In our SF6 interrupter a moving cylinder blows gas across an arc at 31.5 kA. Design the nozzle that it carries. Heights count from the inner face of the cylinder's roof.

- The roof opens into a metal nose of 42 mm bore, which ends at 20.5 mm. The room below the roof is 64.9 mm across.
- A fixed pin, 14 mm across, stands on the axis. Its end is at 15.7 mm when closed, and the cylinder draws back 55 mm from it.
- The pin should block the throat for the first 30 mm of travel and clear it by 35 mm. Its end must stay inside the nozzle.
- An inner tube, 25 mm across, moves with the nozzle and ends at 41.5 mm.
- Closed, the nozzle stands in a fixed cup of 46 mm bore, with its floor at 80.8 mm. The pin's collar there is 19 mm across.

Cold gas reaches about 2.2 bar, and a heavy fault gives more. 3,000 a year.

The pin's travel sets the throat. Its end starts at 15.7 mm, so a throat from 45.5 to 50.5 mm clears it between 30 and 35 mm of stroke. At 15 mm across, it leaves 0.5 mm round the pin.

PTFE is chosen because it insulates and leaves no conducting char under the arc. The nozzle is turned.

Gas arrives through a 30 mm bore round the 25 mm inner tube. That ring has 216 mm², more than the throat's 177. Beyond it the outlet widens to 22 mm and then slowly to 25 mm at the mouth. The mouth is at 78 mm, and the pin's end stops at 70.7 mm, still inside.

The nozzle goes in from below. A 48 mm rim, 4 mm thick, bears under the roof, where gas presses it home with 0.22 × π/4 × (42² − 15²) = 266 N. A 43 mm barb snaps out beyond the nose and holds it the other way. The nose backs the 6 mm wall up to 20.5 mm. From there to the throat the wall is 5.8 mm and stands alone: cold gas puts about 0.22 × 15 / 5.8 = 0.6 MPa in it, and PTFE yields near 10. A heavy fault gives more, and how much is not known yet: ten times the pressure would put 5.7 MPa in the wall, and warm PTFE yields sooner. So the wall is still unproved for a heavy fault. Measure the pressure below the roof in the breaking tests at 31.5 kA, and the nozzle's outside before and after them.

CAD program (CadQuery, mm):

```python
"""Nozzle. Snapped in from inside: the gas presses its rim on the cylinder's roof, and the metal nose backs its wall up to the barb."""

import cadquery as cq

CYLINDER_L = 149.5
ROOM_TO = 129
NOSE_BORE = 42
NOZZLE_D, NOZZLE_L, NOZZLE_RIM_D, NOZZLE_RIM, NOZZLE_ROUND = 41.6, 78, 48, 4, 3
THROAT_D, THROAT_FROM, THROAT_TO = 15, 45.5, 50.5
NOZZLE_INLET = [(18, -NOZZLE_RIM), (15, 2), (15, 43), (THROAT_D / 2, THROAT_FROM)]
NOZZLE_OUTLET = [(12.5, NOZZLE_L), (11, 55), (THROAT_D / 2, THROAT_TO)]
BARB = 0.5
BARB_L = 3


def nozzle_outside():
    """From the mouth over the barb and the seat to the rim."""
    seat, barb = NOSE_BORE / 2, CYLINDER_L - ROOM_TO
    return [(NOZZLE_D / 2, NOZZLE_L), (NOZZLE_D / 2, barb + BARB_L), (seat + BARB, barb), (seat, barb), (seat, 0),
            (NOZZLE_RIM_D / 2, 0), (NOZZLE_RIM_D / 2, -NOZZLE_RIM)]


nozzle = (
    cq.Workplane("XZ")
    .polyline(nozzle_outside() + NOZZLE_INLET + NOZZLE_OUTLET[::-1])
    .close()
    .revolve(360, (0, 0, 0), (0, 1, 0))
    .faces(">Z")
    .edges(cq.selectors.RadiusNthSelector(-1))
    .fillet(NOZZLE_ROUND)
)

result = nozzle
```
